This is the elbow of a 350 kg robot: it holds the forearm, its pivot and three wrist drives. Positions count from the elbow axis, in the arm's mid-plane.

- Elbow: an 82 mm pin, fast in this part, between fork ears 202 mm apart.
- Link rod: 500 mm behind the elbow, with an eye 80 mm wide. This part holds its two 30208 bearings, from 62 mm either side of the middle.
- Forearm: axis 250 mm up, joint face 246 mm ahead, 160 mm spigot, sixteen M12 on 214 mm.
- On the forearm's axis, 90 to 162 mm ahead, run three 124 mm gears in grease. Their 64 mm pinions lie 90 mm off that axis, one above and two below, with motors behind.
- A 30 mm cable bundle climbs from the fork to the motors.
- The gripper's signal socket (M20 x 1.5) and air coupling (M16 x 1.5) screw into one side, 280 mm behind the elbow, 115 and 40 mm up.
- A sheet guard over the upper motor sits on a flat 156 mm above the forearm's axis, on four M6.
- Load: 8,500 N m about the elbow and 38 kN in the rod, twice that at peak.
- 300 a year.

Pivot, gear box and cable duct in one piece call for a casting: ductile iron, sand cast round two cores, one for the cable way and one for the gears. Side walls of 18 mm make the body a closed box.

The hub is 190 mm wide, which leaves 6 mm to each ear. The pin sits in two bores 50 mm deep, with a cored relief between them. A 92 mm slot in the tail clears the rod's eye by 6 mm a side, and the ears beside it carry the bearings.

Bores of 140 and 80 mm leave 8 mm round gears and pinions. The gear box is wide below, for two pinions, and narrow above, for one. Its rear is open and takes a bolted plate with the motor seats, so these needn't be bored over the tail.

The weak spot is the neck in front, under the gear box, where only a 6 mm fillet fits. I estimate 130 MPa there when holding the load, to be checked with strain gauges. At peak that doubles to 260 MPa, over the 250 MPa proof strength of EN-GJS-400-15, so the casting must be EN-GJS-500-7, with 320 MPa. Whether the fillet also lasts under repeated peaks is open, so the gauges must read those too.

The part in CadQuery (millimetres):

```python
"""Elbow casing."""

import math
import cadquery as cq

PITCH = {6: 1, 8: 1.25, 12: 1.75}


def shift(x, y, z):
    return cq.Location((x, y, z))


def lift(z):
    return shift(0, 0, z)


def turn(axis, angle):
    return cq.Location((0, 0, 0), axis, angle)


def circle_of(count, diameter, start=0.0):
    turns = [math.radians(start + 360 * k / count) for k in range(count)]
    return [(diameter / 2 * math.cos(a), diameter / 2 * math.sin(a)) for a in turns]


def corners_of(x, y):
    return [(x, y), (-x, y), (-x, -y), (x, -y)]


FLIP = turn((0, 1, 0), 180)
NEAR = turn((1, 0, 0), 90)  # z toward -y
FAR = turn((0, 0, 1), 180) * NEAR  # z toward +y
SIDES = (NEAR, FAR)

SLIP = 0.04  # a spigot under its bore
DRAFT = 1.5
EDGE_BREAK = 0.5  # on machined edges that a hand meets; the fettler breaks those that no cutter reaches
CRANK_LENGTH = 500
FOREARM_OFFSET = 250
FOREARM_LENGTH = 1320
ROD_PIN = shift(CRANK_LENGTH, 0, 0)
WRIST_CENTRE = shift(-FOREARM_LENGTH, 0, FOREARM_OFFSET)
SHAFT_LINE = cq.Location(cq.Plane.named("YZ", (-FOREARM_LENGTH, 0, FOREARM_OFFSET)))  # stations along the forearm count rearward from the wrist centre
PINION_ROOM_D = 80

# elbow pivot
ELBOW_SEAL_BORE = 80
ELBOW_BORE = ELBOW_SEAL_BORE + 2  # wider than the seals' lands, which pass through it untouched

# rod pivot: taper roller bearing 30208 and a 50 x 72 x 8 shaft seal in each ear
ROD_BEARING_SEAT = 80 + SLIP / 2  # the cup slides, so that cap and shim can set it
ROD_SEAL_D = 72
ROD_SEAL_WIDTH = 8
ROD_SHOULDER = 62
ROD_FACE = 90
ROD_CAP = 110
ROD_SEAL_AT = ROD_SHOULDER - 3 - ROD_SEAL_WIDTH
ROD_CORED = ROD_SEAL_D - 12

FORK_GAP = 46  # half the room between the ears that hold the rod
HUB_WINDOW_SIZE = (110, 52, 14)
CASING_HALF = 84
CASING_HUB_D = 170
CASING_HUB_HALF = 95
CASING_SIDE = [(-168, 20, 40), (-70, -62, 40), (60, -50, 40), (115, 10, 40), (205, 12, 120), (378, -60, 120), (500, -74, 60), (560, -30, 50), (560, 24, 40), (510, 150, 18), (196, 163, 20),
               (168, 122, 30), (-100, 122, 14), (-100, 240, 14), (-205, 240, 14), (-205, 125, 30)]
CASING_ROOM = [(-146, 32, 20), (-62, -40, 20), (50, -30, 20), (106, 30, 20), (210, 32, 20), (400, -42, 20), (400, 136, 20), (250, 142, 20), (204, 103, 20), (-150, 103, 20)]
CASING_POCKET = [(-150, 60, 12), (-120, 60, 12), (-120, 154, 12), (-186, 154, 12), (-186, 128, 12)]
SLOT_FRONT = 310  # clears a lug on the link rod, which swings into the slot at one end of the elbow's travel
CASING_SLOT = [(SLOT_FRONT, -130, 12), (630, -130, 12), (630, 60, 12), (520, 60, 12), (495, 130, 12), (SLOT_FRONT, 130, 12)]
CASING_INLET = shift(-119, 0, -21) * turn((0, 1, 0), -140) * turn((0, 0, 1), 90)  # the window where the cable bundle comes in, between the ears of the arm's fork
CASING_OUTLET = [(140, 80, 12), (228, 80, 12), (228, 230, 12), (140, 230, 12)]
TAIL_PANEL = [(345, 20, 12), (420, 48, 30), (470, 80, 50), (538, 70, 12), (507, 146, 14), (310, 155, 12)]
TAIL_RIB = [(125, 56, 7), (335, 70, 7), (335, 92, 7), (125, 74, 7)]
CASING_FRONT = 1074  # stations on the shaft line
CASING_BOX = 1148
CASING_REAR = 1232
WRIST_MOTOR_FACE = 1250
CASING_RING_D = 244
LOWER_BOX = (148, -114, 34)  # half width, bottom and top about the shaft line
UPPER_BOX = (70, 0, 156)  # so that the R pinion passes the B and T gears
GEAR_BORE = 140
BOX_BLEND = 20  # where the two boxes meet; it leaves 14 of wall round the gear room
BOX_FILLET = 6  # round the neck that carries the forearm, where the lower box overhangs it
BOX_WEB = [(60, 22, 0), (100, 22, 0), (100, LOWER_BOX[2] - 3, 0), (UPPER_BOX[0] - 1, LOWER_BOX[2] - 3, BOX_BLEND + 4), (UPPER_BOX[0] - 1, 62, 0), (60, 62, 0)]
FOREARM_FACE = SHAFT_LINE * lift(CASING_FRONT) * FLIP
WRIST_PLATE_FACE = SHAFT_LINE * lift(CASING_REAR)
WRIST_PLATE_BOLTS = [(137, -18), (-137, -18), (137, -72), (-137, -72), (84, 21), (-84, 21), (36, 146), (-36, 146)]
WRIST_PLATE_DOWELS = [(110, 17), (-110, 17)]
CASING_PORTS = [(20, 115), (16, 40)]  # thread and height of the signal and air supply for the gripper
PORT_SEAT_D = 32
GUARD_SHEET = 2
GUARD_FACE = SHAFT_LINE * shift(0, UPPER_BOX[2], CASING_BOX + 8) * turn((1, 0, 0), -90)
GUARD_BOLTS = [(48, -16), (-48, -16), (48, -46), (-48, -46)]
TAIL_COVER_AT = shift(272, 0, 156) * turn((0, 1, 0), 2)  # over a hand hole to the tool ports
TAIL_SEAT = (86, 40)
TAIL_HOLE = [(244, 110, 10), (300, 110, 10), (300, 230, 10), (244, 230, 10)]
WRIST_CENTRES = 90
WRIST_MOTORS = circle_of(3, 2 * WRIST_CENTRES, 90)  # R, B, T


def turned(profile, at):
    """Revolves a profile of (r, z) about the z axis of `at`."""
    body = cq.Workplane("XZ").polyline(profile).close().revolve(360, (0, 0, 0), (0, 1, 0))
    return cq.Workplane(obj=body.val().moved(at))


def barrel(diameter, start, end, at):
    return cq.Workplane(cq.Plane(at * lift(start))).circle(diameter / 2).extrude(end - start)


def boss(diameter, start, end, at, edge=0.0, edge_break=0.0):
    """A round boss with draft, widest at its start, with a rounded or chamfered rim."""
    height = end - start
    cone = cq.Workplane(obj=cq.Solid.makeCone(diameter / 2, diameter / 2 - height * math.tan(math.radians(DRAFT)), height))
    if edge:
        cone = cone.faces(">Z").edges().fillet(edge)
    if edge_break:
        cone = cone.faces(">Z").edges().chamfer(edge_break)
    return cq.Workplane(obj=cone.val().moved(at * lift(start)))


def outline(corners):
    """A sketch through corners of (x, y, radius)."""
    points = [corner[:2] for corner in corners]
    sketch = cq.Sketch().polygon(points + points[:1])
    for x, y, radius in corners:
        if radius:
            sketch = sketch.reset().vertices(cq.selectors.NearestToPointSelector((x, y, 0))).fillet(radius)
    return sketch.reset()


def slab(corners, half, edge):
    """A side view of (x, z, radius), drawn with draft to both sides of the parting at y = 0."""
    near = cq.Workplane("XZ").placeSketch(outline(corners)).extrude(half, taper=DRAFT).faces("<Y").edges().fillet(edge)
    return near.union(near.mirror("XZ"))


def gear_box(front, rear, half, bottom, top):
    corners = ((front, bottom), (rear, bottom), (rear, top), (front, top))
    return slab([(x, FOREARM_OFFSET + z, 12) for x, z in corners], half, 7)


def holes(at, points, steps, lead=0.0):
    """What stepped holes take away under z = 0 of `at`: (diameter, depth) from the mouth inward."""
    profile, top = [(0, 0)], lead
    if lead:
        profile.append((steps[0][0] / 2 + lead, 0))
    for diameter, depth in steps:
        profile += [(diameter / 2, -top), (diameter / 2, -depth)]
        top = depth
    profile.append((0, -top))
    return cq.Workplane().newObject([turned(profile, at * shift(x, y, 0)).val() for x, y in points])


def tapped(at, points, d, length, grip):
    """Tapped holes under z = 0 of `at`, for screws whose heads bear at z = grip."""
    pitch = PITCH[d]
    core = round(d - pitch + 0.001, 1)
    thread_depth = math.ceil(length - grip + 1.5 * pitch)
    drill_depth = math.ceil(thread_depth + 2 * pitch)
    return holes(at, points, [(d, thread_depth), (core, drill_depth)])


def faced(length, width, at, height=20):
    """What is cut away to leave a flat at z = 0 of `at`."""
    return cq.Workplane(cq.Plane(at)).box(length, width, height, centered=(True, True, False))


def elbow_casing_skin():
    front, rear = CASING_BOX - FOREARM_LENGTH, CASING_REAR - FOREARM_LENGTH + 11
    body = (
        slab(CASING_SIDE, CASING_HALF, 10)
        .union(slab(TAIL_PANEL, CASING_HALF + 10, 7))
        .union(slab(TAIL_RIB, CASING_HALF + 7, 4))
    )
    lower = gear_box(front, rear, *LOWER_BOX)

    def on_both(edge):
        middle = cq.Vertex.makeVertex(*edge.positionAt(0.5).toTuple())
        return all(piece.val().distance(middle) < 0.01 for piece in (body, lower))

    # the seam between neck and lower box
    skin = body.union(lower).edges().filter(on_both).fillet(BOX_FILLET)
    skin = skin.union(gear_box(front - 10, rear - 3, UPPER_BOX[0], UPPER_BOX[1], UPPER_BOX[2] + 5))

    web = (
        cq.Workplane(cq.Plane(SHAFT_LINE * lift(CASING_BOX + 10)))
        .placeSketch(outline(BOX_WEB))
        .extrude(CASING_REAR - CASING_BOX - 6)
    )
    skin = skin.union(web).union(web.mirror("XZ"))

    ring = [
        (0, CASING_FRONT),
        (CASING_RING_D / 2 - EDGE_BREAK, CASING_FRONT),
        (CASING_RING_D / 2, CASING_FRONT + EDGE_BREAK),
        (CASING_RING_D / 2, CASING_BOX - 6),
        (84, CASING_BOX + 26),
        (0, CASING_BOX + 36),
    ]
    skin = skin.union(turned(ring, SHAFT_LINE))
    for side in SIDES:
        skin = (
            skin.union(boss(CASING_HUB_D, 0, CASING_HUB_HALF, side, edge_break=EDGE_BREAK))
            .union(boss(150, 0, CASING_HALF + 2, ROD_PIN * side, 6))
            .union(boss(ROD_CAP + 8, 20, ROD_FACE, ROD_PIN * side, edge_break=EDGE_BREAK))
        )
    return skin


def elbow_casing_room():
    """The cable way from the window before the hub to the top of the tail, and the rod's fork"""
    room = slab(CASING_ROOM, CASING_HALF - 18, 10)
    for side in SIDES:
        room = room.cut(barrel(124, CASING_HUB_HALF - 50, CASING_HUB_HALF, side))
    length, width, radius = HUB_WINDOW_SIZE
    window = (
        cq.Workplane(cq.Plane(CASING_INLET * lift(10)))
        .placeSketch(cq.Sketch().rect(length, width).vertices().fillet(radius).reset())
        .extrude(-40)
    )
    room = (
        room.union(barrel(ELBOW_SEAL_BORE + 6, 50 - CASING_HUB_HALF, CASING_HUB_HALF - 50, NEAR))
        .union(slab(CASING_SLOT, FORK_GAP, 5))
        .union(slab(CASING_POCKET, CASING_HALF - 22, 8))
        .union(window)
        .union(slab(CASING_OUTLET, 58, 8))
        .union(slab(TAIL_HOLE, 42, 8))
    )
    for side in SIDES:
        room = room.union(boss(ELBOW_SEAL_BORE - 6, 0, CASING_HUB_HALF + 30, side))
        room = room.union(boss(ROD_CORED, 0, ROD_FACE + 30, ROD_PIN * side))
    return room


def elbow_gear_room():
    """The room for the three gears and their pinions"""
    room = barrel(GEAR_BORE, CASING_FRONT - 50, CASING_REAR + 50, SHAFT_LINE)
    for (x, y), start in zip(WRIST_MOTORS, (1153, 1183, 1183)):
        room = room.union(barrel(PINION_ROOM_D, start, WRIST_MOTOR_FACE + 32, SHAFT_LINE * shift(x, y, 0)))
    return room


casing = elbow_casing_skin().cut(elbow_casing_room()).cut(elbow_gear_room())

# machined flats
casing = casing.cut(faced(320, 300, SHAFT_LINE * shift(0, 30, CASING_REAR)))
casing = casing.cut(faced(200, 200, GUARD_FACE))

# a flat with round ends right across the tail
seat_length, seat_radius = TAIL_SEAT
tail_seat = (
    cq.Workplane(cq.Plane(TAIL_COVER_AT * lift(seat_radius) * NEAR))
    .slot2D(seat_length + 2 * seat_radius, 2 * seat_radius)
    .extrude(LOWER_BOX[0], both=True)
)
casing = casing.cut(tail_seat)

# forearm and wrist plate
casing = (
    casing.cut(holes(FOREARM_FACE, [(0, 0)], [(160, 10)], lead=1))
    .cut(holes(WRIST_PLATE_FACE, WRIST_PLATE_DOWELS, [(10, 14)]))
    .cut(tapped(FOREARM_FACE, circle_of(16, 214, 11.25), 12, 40, 22))
    .cut(tapped(WRIST_PLATE_FACE, WRIST_PLATE_BOLTS, 8, 20, 8))
)

# guard and tail cover
casing = casing.cut(tapped(GUARD_FACE, GUARD_BOLTS, 6, 12, GUARD_SHEET))
casing = casing.cut(tapped(TAIL_COVER_AT, corners_of(28, 54), 6, 10, GUARD_SHEET))

# tool ports
for thread, z in CASING_PORTS:
    port = shift(280, 0, z) * FAR * lift(CASING_HALF - 1)
    casing = casing.cut(barrel(PORT_SEAT_D, 0, 10, port)).cut(holes(port, [(0, 0)], [(thread, 17)]))

for side in SIDES:
    # elbow pin seat
    casing = casing.cut(holes(side * lift(CASING_HUB_HALF), [(0, 0)], [(ELBOW_BORE, 50)], lead=1))

    # grease inlet and outlet
    plug = WRIST_CENTRE * shift(1203, 0, -WRIST_CENTRES / 2) * side * lift(LOWER_BOX[0])
    casing = casing.cut(holes(plug, [(0, 0)], [(10, 31)]))

    # bearing seat and seal seat in one ear of the fork
    ear = ROD_PIN * side * lift(ROD_FACE)
    ear_steps = [
        (ROD_BEARING_SEAT, ROD_FACE - ROD_SHOULDER + 2),
        (ROD_SEAL_D, ROD_FACE - ROD_SEAL_AT),
        (ROD_SEAL_D - 6, ROD_FACE - FORK_GAP),
    ]
    casing = casing.cut(holes(ear, [(0, 0)], ear_steps, lead=1))
    casing = casing.cut(tapped(ear, circle_of(6, 95), 6, 16, 5))

result = casing
```
